This is the closed foot of a single-acting lifting cylinder. Take heights from its seat, a flat steel beam with an 11 mm hole on the cylinder's axis, open from below. The cylinder tube, 38.1 mm bore and 47.6 mm outside, starts at 50 mm, and the lowered piston comes to rest with its flat face at 58 mm. A valve with a G 1/4 thread and an 18 mm copper sealing ring screws in from the side, its axis at 32 mm. Oil flows at 5 l/min and reaches 80 bar, which presses the foot down with 9.1 kN; the lowered, laden platform rests on it with about 6.8 kN. Build 400 a year for indoor use.

Oil must get from a side port to the underside of a piston that is sitting on this part. If the piston landed flat, the oil would press only on the mouth of its passage: 38 mm² at 80 bar is 0.3 kN, far too little to start a lift. So the piston lands on a central boss 14 mm across and 3 mm high, and oil spreads round it. With its edge chamfered, the boss carries 6.8 kN at about 67 MPa.

The body is S355 bar, 57.15 mm in diameter and 50 mm high. That leaves a ledge of 4.8 mm round the tube for the weld, and a 37.9 mm spigot centres the tube's bore.

A 6 mm cross hole meets a 7 mm riser, 11 mm off the axis and clear of the boss. The oil runs at 2.9 m/s. An M10 thread in the underside takes the holding bolt; its drilled hole ends about 5 mm below the cross hole. The round is turned; the port and its 23 mm sealing face are milled in one set-up so that they are square.

The part in FreeCAD (millimetres):

```python
"""Ram base."""

import FreeCAD as App
import Part
from FreeCAD import Vector

IN = 25.4
TAP_DRILL = {5: 4.2, 6: 5, 8: 6.8, 10: 8.5, 12: 10.2, 13.16: 11.8, 14: 12, 16: 14}
PITCH = {5: 0.8, 6: 1, 8: 1.25, 10: 1.5, 12: 1.75, 13.16: 1.337, 14: 2, 16: 2, 22: 1, 45: 1.5}
G14 = 13.16  # ISO 228 G 1/4
MAST_Z = 101
RAM_BORE = 1.5 * IN
PORT_Z = 133
CHAMFER = 1.3
RAM_BASE = [(2.25 * IN, 50), (RAM_BORE - 0.2, 5), (14, 3)]  # the piston lands on the boss, so that oil reaches its face


def hole(mouth, axis, d, depth):
    """A drilled hole with its conical end, from the mouth along the axis."""
    bore = Part.makeCylinder(d / 2, depth, mouth, axis)
    return bore.fuse(Part.makeCone(d / 2, 0, 0.3 * d, mouth + axis * depth, axis))


def tapped(mouth, axis, m, depth):
    thread = Part.makeCylinder(m / 2, depth, mouth, axis)
    return hole(mouth, axis, TAP_DRILL[m], depth + 3 * PITCH[m]).fuse(thread)


def height(steps):
    return sum(h for _, h in steps)


GALLERY_Y = 11
SPOT_D, SPOT_DEPTH = 23, 2.8  # seat of the port's sealing ring
PORT_MOUTH = Vector(0, SPOT_DEPTH - RAM_BASE[0][0] / 2, PORT_Z - MAST_Z)

(base_d, base_h), (spigot_d, spigot_h), (boss_d, boss_h) = RAM_BASE
blank = Part.makeCylinder(base_d / 2, base_h).multiFuse([
    Part.makeCylinder(spigot_d / 2, spigot_h, Vector(0, 0, base_h)),
    Part.makeCylinder(boss_d / 2, boss_h, Vector(0, 0, height(RAM_BASE[:2]))),
]).removeSplitter()
end_edges = [e for e in blank.Edges if round(e.CenterOfMass.z, 4) in (0, height(RAM_BASE))]
blank = blank.makeChamfer(CHAMFER, end_edges)

base_bolt_hole = tapped(Vector(0, 0, 0), Vector(0, 0, 1), 10, 17)

inward = Vector(0, 1, 0)
spot = Part.makeCylinder(SPOT_D / 2, SPOT_DEPTH + 1, PORT_MOUTH, Vector(0, -1, 0))  # runs out past the wall

# drilled down from the shoulder around the boss
gallery_mouth = Vector(0, GALLERY_Y, height(RAM_BASE[:2]))

result = (
    blank
    .cut(base_bolt_hole)
    .cut(spot)
    .cut(tapped(PORT_MOUTH, inward, G14, 13))
    .cut(hole(PORT_MOUTH, inward, 6, 38))
    .cut(hole(gallery_mouth, Vector(0, 0, -1), 7, 26))
    .removeSplitter()
)
Part.show(result)
```
